- Connects a carbon brush's copper pigtail to the brass tube round it, and backs up the brush spring. The current is 10 mA.
- Datum: a flat ledge inside the tube. Ahead of it the brush's bore is 4 mm; behind it the tube is 5 mm wide for 1.5 mm, then threaded M6.
- An insulating cap screws in from behind and presses the part onto the ledge.
- Spring: 3.6 mm outside, 3.1 mm inside, pushing rearward with 0.7 N.
- Pigtail: 0.8 mm, soldered.
- At a brush change the part comes out with the brush.
- Two per spindle, so 600 a year.

The pigtail needs a sure contact that still comes apart at every brush change, so the disc is clamped and not fixed. Brass C360 solders well and turns quickly from bar.

The disc is 4.8 mm across: it drops freely through the 5 mm space and overlaps the 4 mm bore, resting on a ring of ledge all round. At 0.5 mm it is thin, but the cap presses it flat against that ledge.

A 3 mm neck, 1.5 mm long, enters the spring with 0.05 mm all round and keeps it centred. The spring pushes on the shoulder beside the neck.

A 1 mm hole runs through disc and neck. It leaves 0.1 mm round the pigtail for solder and grips it over 2 mm. Neither pigtail nor solder may stand proud of the rear face: the cap's end is flat, and would press on soft solder instead of the disc. The outer edges are broken 0.15 mm and the pieces are tumbled, so no burr holds the disc off its seat.

The model, in OpenSCAD:

```openscad
// Brush disc.

$fn = 96;

EDGE = 0.15;
BRUSH_NECK_D = 3;
BRUSH_NECK_L = 1.5;
PIGTAIL_D = 0.8;
BRUSH_DISC_D = 4.8;
BRUSH_DISC_T = 0.5;

BORE_D = PIGTAIL_D + 0.2;
eps = 0.01;

// Neck and disc, with a chamfer on every outer corner.
module outside() {
    neck_r = BRUSH_NECK_D / 2;
    disc_r = BRUSH_DISC_D / 2;

    rotate_extrude()
        polygon([
            [0, -BRUSH_NECK_L],
            [neck_r - EDGE, -BRUSH_NECK_L],
            [neck_r, -BRUSH_NECK_L + EDGE],
            [neck_r, 0],
            [disc_r - EDGE, 0],
            [disc_r, EDGE],
            [disc_r, BRUSH_DISC_T - EDGE],
            [disc_r - EDGE, BRUSH_DISC_T],
            [0, BRUSH_DISC_T]
        ]);
}

module bore() {
    translate([0, 0, -BRUSH_NECK_L - eps])
        cylinder(d = BORE_D, h = BRUSH_NECK_L + BRUSH_DISC_T + 2 * eps);
}

// The axis lies along y, with the disc towards +y.
rotate([-90, 0, 0])
    difference() {
        outside();
        bore();
    }
```
